- Closes the flat water tank under a robot mop, hangs the tank from the robot, and has the filling opening.
- Datum: robot's centre on the floor; y forward, z up; mm.
- Tank base: ABS, rim at z 11.2, wall 1.5 thick. Outside, the rim follows an arc of radius 159.5 about (0, 20) behind y -53.5, then runs forward between x ±97.5 to y -0.5. Three inner baffles reach the rim's height.
- Robot's floor: z 14. The tank must float up by at least 0.5, so that its cloth carries only the tank.
- Hangers: rubber grommets at (±91, -56), bore 5, from z 14.5 to 19. The tank pulls off downward by hand and must stay on when the robot is lifted; full, it weighs 0.32 kg.
- Filler: at (62, -100), for a 12 mm rubber plug. A recess above it is 28 across and reaches z 20.
- The joint must be watertight for life.
- 100,000 a year.

A screwed joint would need a gasket and height that the tank lacks. Top and base are both ABS, so they are welded. A ridge 0.4 mm high runs along the middle of the rim and melts into the joint, and a tongue inside the wall locates the top, with 0.1 of play.

The plate is 1.5 mm thick and ends at z 13.1 before the ridge melts, which leaves 0.9 for floating. Once welded down, it also rests on the baffles.

Two pegs, 4.8 across, slide in the 5 mm grommets. Above the rubber each has a 5.7 bead. The rubber gives as it snaps through, and afterwards the bead carries 1.6 N, half the full tank. A tapered tip finds the hole. The pegs are cored from below against sink marks, and slides in the mould form their necks.

The filler's neck rises 3.5 above the plate into the robot's recess, so air can leave while the tank is filled to the top.

The model, in FreeCAD:

```python
"""Tank top."""

import math
import FreeCAD as App
import Part
from FreeCAD import Vector

SIDES = (1, -1)  # right, left
DRAFT = 0.6  # degrees, of moulded walls
LEAD = 0.3  # lead-in of bores and spigots
CLOTH_X, CLOTH_FRONT, CLOTH_STEP, CLOTH_WING, CLOTH_REAR = 99.0, 1.0, -52.0, 144.0, -141.0
CLOTH_R = (CLOTH_WING ** 2 + (CLOTH_STEP - CLOTH_REAR) ** 2) / (2 * (CLOTH_STEP - CLOTH_REAR))
TANK_RIM = 11.2
TANK_WALL = 1.5
TANK_INSET = 1.5
DIRECTOR = 0.4
TANK_TOP = TANK_RIM + DIRECTOR + TANK_WALL
TANK_PEGS = [(s * 91.0, -56.0) for s in SIDES]  # near the middle of the tank's weight
TANK_PEG_D, BEAD_D, BEAD_Z = 4.8, 5.7, 20.0  # the pegs slide in their grommets; the beads snap through them
FILLER = (62.0, -100.0)
FILLER_D = 12.0
FILLER_Z = TANK_TOP + 3.5


def tan(degrees):
    return math.tan(math.radians(degrees))


def arc(x, y, z, r, a0, a1):
    """An arc about (x, y) on the level z, from angle a0 to a1 in degrees."""
    points = [Vector(x + r * math.cos(math.radians(a)), y + r * math.sin(math.radians(a)), z)
              for a in (a0, (a0 + a1) / 2, a1)]
    return Part.Arc(*points)


def spun(profile):
    """An (r, z) profile revolved about z."""
    points = [Vector(r, 0, z) for r, z in profile]
    face = Part.Face(Part.makePolygon(points + points[:1]))
    return face.revolve(Vector(0, 0, 0), Vector(0, 0, 1), 360)


def post(d, z0, z1, draft=DRAFT):
    """A round boss, d across at its root z0."""
    tip = d / 2 - abs(z1 - z0) * tan(draft)
    return spun([(0, z0), (d / 2, z0), (tip, z1), (0, z1)])


def bore(d, z0, z1, draft=0.0, lead=LEAD):
    """A hole, d across at its mouth z0, with a lead-in."""
    r, into = d / 2 - abs(z1 - z0) * tan(draft), math.copysign(lead, z1 - z0)
    return spun([(0, z0), (d / 2 + lead, z0), *([(d / 2, z0 + into)] if lead else []), (r, z1), (0, z1)])


def mop_outline(inset, z):
    """The rear half, cut back round the wheels, as a wire on the level z."""
    # the corner arcs keep their centres at every inset
    yc = CLOTH_REAR + CLOTH_R
    wing_y = CLOTH_STEP - 8
    wing_x = math.sqrt((CLOTH_R - 8) ** 2 - (wing_y - yc) ** 2)
    a = math.degrees(math.atan2(wing_y - yc, wing_x))
    outer, inner = 8 - inset, 2 + inset
    arcs = [
        arc(0, yc, z, CLOTH_R - inset, -180 - a, a),
        arc(wing_x, wing_y, z, outer, a, 90),
        arc(CLOTH_X + 2, CLOTH_STEP + 2, z, inner, 270, 180),
        arc(CLOTH_X - 8, CLOTH_FRONT - 8, z, outer, 0, 90),
        arc(-CLOTH_X + 8, CLOTH_FRONT - 8, z, outer, 90, 180),
        arc(-CLOTH_X - 2, CLOTH_STEP + 2, z, inner, 0, -90),
        arc(-wing_x, wing_y, z, outer, 90, 180 - a),
    ]
    edges = []
    for this, following in zip(arcs, arcs[1:] + arcs[:1]):
        edges.append(this.toShape())
        start, end = this.EndPoint, following.StartPoint
        if start.distanceToPoint(end) > 1e-6:
            edges.append(Part.LineSegment(start, end).toShape())
    return Part.Wire(edges)


def prism(inset, z0, z1):
    """The outline extruded from z0 to z1."""
    return Part.Face(mop_outline(inset, z0)).extrude(Vector(0, 0, z1 - z0))


def tapered(inset, z0, z1, draft):
    """The outline extruded from z0 to z1, narrowing by the draft as it goes."""
    end = inset + abs(z1 - z0) * tan(draft)
    return Part.makeLoft([mop_outline(inset, z0), mop_outline(end, z1)], True, True)


under, seam, neck, bead = TANK_TOP - TANK_WALL, TANK_INSET + TANK_WALL / 2, TANK_PEG_D / 2, BEAD_D / 2
plate = prism(TANK_INSET, under, TANK_TOP)
# the top is drawn standing on its energy director, which the weld melts down; a tongue locates it
director = tapered(seam - DIRECTOR, under, TANK_RIM, 35).cut(tapered(seam + DIRECTOR, under, TANK_RIM, -35))
tongue = prism(TANK_INSET + TANK_WALL + 0.1, under, under - 1.5).cut(
    prism(TANK_INSET + TANK_WALL + 1.2, under, under - 1.5))

peg = spun([(0, TANK_TOP), (neck, TANK_TOP), (neck, BEAD_Z - 0.1), (bead, BEAD_Z + 0.3), (bead, BEAD_Z + 0.7), (neck - 0.6, BEAD_Z + 2.8), (0, BEAD_Z + 2.8)])
peg_bore = bore(2, under, BEAD_Z + 1, DRAFT, 0)
solids = [director, tongue]
holes = []
for x, y in TANK_PEGS:
    solids.append(peg.translated(Vector(x, y, 0)))
    holes.append(peg_bore.translated(Vector(x, y, 0)))

# the neck rises, so that it traps no air
solids.append(post(FILLER_D + 3, TANK_TOP, FILLER_Z).translated(Vector(*FILLER, 0)))
holes.append(bore(FILLER_D, FILLER_Z, under).translated(Vector(*FILLER, 0)))

top = plate.multiFuse(solids).removeSplitter()
for hole in holes:
    top = top.cut(hole)

result = top.removeSplitter()
Part.show(result)
```
